Five of these posts join the two brass rings of a lamp frame and guard the glass between them. At 3,000 lamps, that makes 15,000 a year.

Zero is the lower ring's top face. There a 3.1 mm hole goes down through 2.6 mm of metal and opens into a well 4.5 mm wide and 3.4 mm deep. A lock point can reach 2.15 mm up into that well from below, so keep clear of it. The upper ring's underside is at 53.5. It is 3 mm thick, with a 3.1 mm hole countersunk to 4.8 mm at 90° on top, and nothing may stand above it.

The posts are on a 36.5 mm radius and the glass has a 29 mm radius; leave at least 4 mm between them. They hold the rings apart and carry the lamp's pull. For the worst case, put the whole 100 N snatch on one post. They are handled daily and should stay bright.

The post must fix the distance between the rings and also tie them together, so it gets a shoulder and a tenon at each end. It is cut from C260 brass rod, which is ductile enough to rivet cold; that is quicker than 30,000 screwed ends a year.

The body is 4.5 mm thick and 53.5 mm long between shoulders. It stands 5.25 mm off the glass. The tenons are 3 mm, leaving a shoulder 0.75 mm wide all round to bear on the rings.

The upper tenon is spread into the 90° countersink and finishes flush. The lower one is headed inside its well, 4.2 mm across and only 0.6 mm thick. That leaves 2.8 mm of empty well, more than the lock point's 2.15 mm.

With the full 100 N on one post, the tenon sees 100 / 7.1 mm² = 14 MPa. So the guard duty and the riveting set the size, not the pull.

The model, in OpenSCAD:

```openscad
// Pillar.

$fn = 96;

COVER_Z = 47;
FRAME_Z = 48;
COLLAR_H = 8.5;
LOWER_H = 13.5;
UPPER_Z = 115;
UPPER_T = 3;
PILLAR_D = 4.5;
TENON_D = 3;
SINK_D = 4.8;  // riveted flush into the upper ring
WELL_DEPTH = 3.4;
HEAD_D = 4.2;
HEAD_H = 0.6;
SEAT_Z = COVER_Z + COLLAR_H;
RECESS_H = SEAT_Z - FRAME_Z;
PILLAR_Z = FRAME_Z + LOWER_H;
PILLAR_L = UPPER_Z - PILLAR_Z;

r = PILLAR_D / 2;
tenon = TENON_D / 2;
head = SINK_D / 2;
low = RECESS_H + WELL_DEPTH - LOWER_H;
high = PILLAR_L + UPPER_T;

module pillar() {
    rotate_extrude()
        polygon([
            [0, low - HEAD_H],
            [HEAD_D / 2, low - HEAD_H],
            [HEAD_D / 2, low],
            [tenon, low],
            [tenon, 0],
            [r, 0],
            [r, PILLAR_L],
            [tenon, PILLAR_L],
            [tenon, high - head + tenon],
            [head, high],
            [0, high]
        ]);
}

pillar();
```
